This is the back half of the 22 mm wide casing round each pole of a 415 V, 50 kA breaker; 300,000 a year. From the rotor's axis, looking into the half with the line end left, a 26.2 mm rotor, 16.6 mm wide, turns on 7 mm journals and drives through the side by two opposite 6.2 mm bosses at 9.6 mm radius, which move from 9° to 46° clockwise of horizontal. Folded copper straps, 12x2.3 mm, hold contacts 18 mm out, 6.5 mm below the axis on the left and above it on the right; round each contact a 16.6x13.1x19.2 mm arc chute, 15.5 to 28.6 mm out, vents through a screen at the end, 13 to 18 mm above the axis on the left and, on the right, into a duct as far below; a 2.9 mm screw enters from below, 12 mm right and 6.5 mm behind the joint. Off the line end, 3.2 mm away, a wall of the breaker's cover reaches down to 18.8 mm above the axis; the gas leaves under it and over the head of the terminal bolt. On the middle pole the mechanism's steel plates stand 3 mm off the casing's sides, held by two 3 mm rivets that pass through it, one 22 mm left and 17.5 mm above the axis, the other as far right and below.

Two arcs burn inside this casing, so it is compression moulded in BMC, which does not melt. The chambers open toward the joint face, where the mould parts; only the screw's hole needs a side pin.

The half is 11 mm deep. Its chamber takes 8.6 mm of that, which clears the rotor by 0.3 mm and leaves a 2.4 mm side wall. A 7.2 mm hole carries the journal, and two curved slots 6.8 mm wide let the bosses swing. The straps lie in slots with 0.1 mm of clearance, which back them when a fault current pushes strap and arm apart.

Four rivets close the casing, in recesses 1 mm deep that save width. Lips 4 mm high along the long edges and collars round the rivets locate the halves, and make the surface path from live copper to outside steel longer. At the load end a 3 mm nozzle enters the duct.

CAD program (build123d, mm):

```python
"""Back shell."""

import math
from build123d import *

V = Vector  # a point of the side view, (x, z)
PLAN = Plane.XY
SIDE = Plane.XZ
BOTH = (-1, 1)
DRAFT = 0.5
THICK = 2.28
LENGTH = 140
PILOT_D = 2.5
BAY = 20
AXLE, SHELL_X, SHELL_Y, SHELL_Z, CHAMBER_Y = V(-13.5, 24.5), 34.5, 11, 21.5, 8.6
FRAME_RIVETS, SHELL_RIVETS, RIVET_SINK = (V(-22, 17.5), V(22, -17.5)), (V(4, 17.5), V(-4, -17.5)), 1
LIP_T, LIP_H, COLLAR_D, PORT_TOP, PORT_Y, NOZZLE_L, NOZZLE_Y = 1.7, 4, 6, 18, 7.4, 3, 9
ROTOR_D = 26.2
JOURNAL_D = 7
BOSS_D = 6.2
CRANK = 9.6
CRANK_ON = 9
OPENING, WIPE = 30, 7  # degrees; the play of the pivots takes up about 3 of the wipe
SWING = OPENING + WIPE
TIP_T = 1.5
ARM_Z = 5
STRAP_W, STRAP_R, STRAP_FACE, STRAP_END, FOLD_X, RETURN_Z = 12, 2, ARM_Z + TIP_T, 27, 11.3, 16.3
LEG_Z = STRAP_FACE + THICK / 2
RISER_X = SHELL_X + 1.35
CHUTE_X = -21.7
CHUTE_TOP = 13
SCREEN_X = -29.2
TAIL_D = 3
DUCT_Z = 14
SHELL_SCREW = (12, 6.5)
BACK_SCREW = (2.9, 13)


def turned(point, angle, about=V(0, 0)):
    return about + (point - about).rotate(Axis.Z, -angle)


def drive_pins(angle):
    """Their places with the rotors turned so far from ON."""
    return [AXLE + turned(V(s * CRANK, 0), CRANK_ON + angle) for s in BOTH]


def outline(*corners):
    """A face from corners: a point, (x, y), (x, y, radius) or (point, radius)."""
    corners = [(c.X, c.Y) if isinstance(c, V) else (c[0].X, c[0].Y, c[1]) if isinstance(c[0], V) else c for c in corners]
    with BuildSketch() as face:
        Polygon(*[c[:2] for c in corners], align=None)
        for x, y, radius in (c for c in corners if len(c) == 3 and c[2]):
            fillet(face.vertices().sort_by_distance((x, y, 0))[0], radius)
    return face.sketch


def rect(x0, x1, y0, y1, radius=0):
    return outline((x0, y0, radius), (x1, y0, radius), (x1, y1, radius), (x0, y1, radius))


def discs(d, *centres):
    with BuildSketch() as face:
        with Locations(*centres or [(0, 0)]):
            Circle(d / 2)
    return face.sketch


def prism(sketch, start, end, plane=PLAN, draft=DRAFT):
    """The sketch drawn out along the plane's normal; it narrows from start to end."""
    solids = [Solid.extrude(face, (0, 0, abs(end - start))) for face in sketch.faces()]
    if draft:
        solids = [s.draft(s.faces().sort_by(Axis.Z)[1:-1], PLAN, draft) for s in solids]
    return [plane.offset(start) * (s if end > start else s.mirror(PLAN)) for s in solids]


def pad(*sizes, mode=Mode.ADD, **options):
    add(prism(*sizes, **options), mode=mode)


def pocket(*sizes, **options):
    pad(*sizes, mode=Mode.SUBTRACT, **options)


def slab(sketch, thickness=2 * LENGTH, plane=SIDE, mode=Mode.ADD):
    pad(sketch, -thickness / 2, thickness / 2, plane, 0, mode=mode)


def pierce(sketch, plane=SIDE):
    slab(sketch, plane=plane, mode=Mode.SUBTRACT)


def shell_pockets():
    """What the punch forms: the rotor's chamber, and for each break a strap slot, a way for the arm, a chute pocket and an exhaust."""
    half, deep, wall = THICK / 2 + 0.1, STRAP_W / 2 + 0.1, 2.2 - SHELL_X
    strap_slot = outline((-STRAP_END - 0.2, half - LEG_Z), (half - FOLD_X, half - LEG_Z), (half - FOLD_X, -RETURN_Z - half, STRAP_R + THICK),
                         (-RISER_X, -RETURN_Z - half), (-RISER_X, 5 - RETURN_Z), (wall, half - RETURN_Z), (-FOLD_X - half, half - RETURN_Z, STRAP_R),
                         (-FOLD_X - half, -LEG_Z - half, STRAP_R), (-STRAP_END - 0.2, -LEG_Z - half))
    arm_way = rect(-17, -2, -STRAP_FACE, CHUTE_TOP)
    chute = rect(SCREEN_X - 0.7, CHUTE_X + 6.4, -STRAP_FACE, CHUTE_TOP)
    mouth = -SHELL_X - NOZZLE_L - 1  # at the line end the jet passes over the bolt's head
    exhaust = outline((SCREEN_X, -4), (SCREEN_X, PORT_TOP, 3), (mouth, PORT_TOP), (mouth, CHUTE_TOP), (wall, CHUTE_TOP, 1), (wall, -4))
    rooms = prism(discs(ROTOR_D + 0.8), 0, -CHAMBER_Y, SIDE)
    for angle in (0, 180):
        for face, depth in ((strap_slot, deep), (arm_way, 2.8), (chute, CHAMBER_Y), (exhaust, PORT_Y)):
            rooms += prism(face.rotate(Axis.Z, angle), 0, -depth, SIDE)
    return rooms


def shell_lips(play=0):
    """Lips along the joint and collars round the rivets: they pilot the halves and lengthen every creepage path to 8."""
    face = discs(COLLAR_D + 2 * play, *FRAME_RIVETS, *SHELL_RIVETS)
    face += [rect(1.7 - SHELL_X - play, SHELL_X - 1.7 + play, s * (SHELL_Z - LIP_T - play), s * (SHELL_Z + LIP_T * bool(play))) for s in BOTH]
    return prism(face, 0, LIP_H + play, SIDE)


def shell_half():
    """The journal's bearing is small, so that it takes little of the drive; the cranks pass through slots."""
    with BuildPart() as shell:
        pad(outline((-SHELL_X, -SHELL_Z, 1), (SHELL_X, -SHELL_Z), (SHELL_X, SHELL_Z, 1), (-SHELL_X, SHELL_Z)), 0, -SHELL_Y, SIDE)
        pad(rect(SHELL_X - 1, SHELL_X + NOZZLE_L, -SHELL_Z, DUCT_Z - AXLE.Y - 0.2), 0, -NOZZLE_Y, SIDE)  # nozzle into the trip housing's duct
        pad(rect(-SHELL_X - NOZZLE_L, 1 - SHELL_X, PORT_TOP + 0.5, SHELL_Z), 0, 0.4 - BAY / 2, SIDE)  # hood over the line port, which meets the cover's wall
        add(shell_pockets(), mode=Mode.SUBTRACT)
        pierce(discs(JOURNAL_D + 0.2))
        for pin in drive_pins(-4):
            pierce(arc_slot(V(0, 0), pin - AXLE, SWING + 7, BOSS_D + 0.2))
        pocket(discs(9.6, *FRAME_RIVETS, *SHELL_RIVETS), -SHELL_Y, RIVET_SINK - SHELL_Y, SIDE)  # room for the rivet set
    return shell.part


def rivet_holes(start, end):
    return prism(discs(TAIL_D + 0.45, *FRAME_RIVETS, *SHELL_RIVETS), start, end, SIDE)


def shell_pilot():
    return prism(discs(PILOT_D - 0.1, SHELL_SCREW), -2 * SHELL_Z, BACK_SCREW[1] + 1 - AXLE.Y, draft=0)


def arc_slot(centre, start, angle, d):
    """A curved slot whose ends stop a pin of diameter d."""
    inset = math.degrees(0.2 / start.length)
    with BuildSketch() as slot:
        with BuildLine(mode=Mode.PRIVATE) as way:
            ThreePointArc(*[centre + turned(start, a) for a in (inset, angle / 2, angle - inset)])
        SlotArc(way.edge(), d + 0.4)
    return slot.sketch


with BuildPart() as shell:
    add([shell_half(), *shell_lips()])
    add(rivet_holes(-SHELL_Y, LIP_H) + shell_pilot(), mode=Mode.SUBTRACT)

result = shell.part
```
